- Job: carries the tip tube and bright disc of a small vacuum pick-up nozzle, and slides in the machine's holder. Heights are on the axis, from the end in the holder.
- Holder: 5.0 mm bore, engaged from 0 to 10 mm at the deepest; the sliding fit is the only air seal.
- Cushion spring: 3.1 mm across, 0.3 mm wire, pushing with up to 2.5 N on a seat at 3.0 mm.
- Solid cross pin: 1.498 to 1.500 mm across, 6.8 mm long, at 4.8 ±0.02 mm. It stands out 2.0 mm on one side, stays below the sliding face on the other, and carries 2.5 N and 0.01 N m.
- Steel tip tube: 1.3 ±0.005 mm outside, 0.9 mm bore. Its lower end rests at 7.9 ±0.02 mm and lands with 2.5 N.
- Bright film disc: 12 mm across, back face at 11.4 mm.
- Air runs from the tube to the holder end, unthrottled by the pin.
- Static charge drains from tube to pin.
- At most 0.8 g together with the tube, pin and film, which weigh 0.16 g; 5,000 a year.

The mass limit rules out steel: this shape weighs 1.8 g in steel and 0.62 g in aluminium 6061-T6. With the tube, pin and film it comes to 0.78 g. That takes a flange only 0.7 mm thick: one of 0.9 mm would add 0.05 g and bring the whole to 0.83 g, 0.03 g too much. The body is turned from bar, flange and shank in one, then anodised for a hard sliding face, with the seats masked to conduct.

The shank is held to 4.970 to 4.978 mm, so 0.022 to 0.030 mm of play both guides and seals. A 3.3 mm pocket, 3.0 mm deep, gives the spring a flat floor. Beyond it the passage narrows to 2.6 mm, which leaves walls of 1.2 mm for the pin's hole and 1.64 mm² open beside the pin, more than 2.5 times the tube's bore.

The cross hole is reamed 1.48 mm H7 through both walls for a press fit, and countersunk where the pin enters. The tube's seat is 1.32 mm H7 and 3.5 mm deep, loose enough for retaining compound. Its shoulder takes the landing at 3.6 MPa. The flange, 0.7 mm thick, backs the film.

CAD program (FreeCAD, mm):

```python
"""Body."""

import math
import FreeCAD as App
import Part
from FreeCAD import Vector

HOLDER_BORE = 5.0  # of the Fuji CP6 nozzle holder, which the shank slides and seals in
SHANK_PLAY = 0.03  # at the most; the band and the swell round the pressed pin each take some of it
SHANK_D = HOLDER_BORE - SHANK_PLAY
SHANK_L = 10.7
SHANK_LEAD = 0.15
ROOT_R = 0.3  # under the flange
FLANGE_D = 12.0
FLANGE_T = 0.7  # at 0.9 the nozzle would be 0.03 g too heavy
FLANGE_EDGE = 0.1
BODY_L = SHANK_L + FLANGE_T
DRILL_POINT = 118
POCKET_D = 3.3
POCKET_DEPTH = 3.0
POCKET_LEAD = 0.3
BORE_D = 2.6  # 1.6 mm2 stay open beside the pin, 2.5 times the tip's bore
BORE_DEPTH = 6.5  # at full diameter
TUBE_D = 1.3
TUBE_BORE = 0.9
BOND_PLAY = 0.02  # in the seat, since the capillary keeps its drawn size
SEAT_D = TUBE_D + BOND_PLAY  # stock reamer 1.32 H7
SEAT_DEPTH = 3.5
SEAT_LEAD = 0.3  # under the disc
PIN_D = 1.5  # sorted 0 to -0.002
PIN_Z = 4.8
PIN_PRESS = 0.02  # 0.008 at the least in a hole reamed H7, which still holds some 250 N
PIN_HOLE_D = PIN_D - PIN_PRESS
PIN_MOUTH_D = 1.9


def point_length(d):
    """Length of a twist drill's point."""
    return d / 2 / math.tan(math.radians(DRILL_POINT / 2))


def rim(part, d, z):
    """The round edge of that diameter at that height."""
    circles = [e for e in part.Edges if isinstance(e.Curve, Part.Circle)]
    return [e for e in circles if abs(e.Curve.Radius - d / 2) < 1e-6 and abs(e.Curve.Center.z - z) < 1e-6]


# Shank and flange
shank = Part.makeCylinder(SHANK_D / 2, SHANK_L)
flange = Part.makeCylinder(FLANGE_D / 2, FLANGE_T, Vector(0, 0, SHANK_L))
body = shank.fuse(flange).removeSplitter()
body = body.makeFillet(ROOT_R, rim(body, SHANK_D, SHANK_L))
body = body.makeChamfer(SHANK_LEAD, rim(body, SHANK_D, 0))
body = body.makeChamfer(FLANGE_EDGE, rim(body, FLANGE_D, SHANK_L) + rim(body, FLANGE_D, BODY_L))

# Air passage, ending in the drill's point
body = body.cut(Part.makeCylinder(BORE_D / 2, BORE_DEPTH))
body = body.cut(Part.makeCone(BORE_D / 2, 0, point_length(BORE_D), Vector(0, 0, BORE_DEPTH)))

# Spring pocket
body = body.cut(Part.makeCylinder(POCKET_D / 2, POCKET_DEPTH))
body = body.makeChamfer(POCKET_LEAD, rim(body, POCKET_D, 0))

# Tube seat, and a throat as wide as the tube's bore
body = body.cut(Part.makeCylinder(TUBE_BORE / 2, BODY_L - BORE_DEPTH, Vector(0, 0, BORE_DEPTH)))
body = body.cut(Part.makeCylinder(SEAT_D / 2, SEAT_DEPTH, Vector(0, 0, BODY_L - SEAT_DEPTH)))
body = body.makeChamfer(SEAT_LEAD, rim(body, SEAT_D, BODY_L))

# Cross hole, countersunk on the side that the pin goes in from
along_pin = Vector(0, 1, 0)
body = body.cut(Part.makeCylinder(PIN_HOLE_D / 2, FLANGE_D, Vector(0, -FLANGE_D / 2, PIN_Z), along_pin))
# The 90 degree cone starts outside the shank and is PIN_MOUTH_D wide at y = -SHANK_D / 2
sink_start = Vector(0, -SHANK_D / 2 - PIN_MOUTH_D / 2, PIN_Z)
body = body.cut(Part.makeCone(PIN_MOUTH_D, 0, PIN_MOUTH_D, sink_start, along_pin))

result = body
Part.show(result)
```
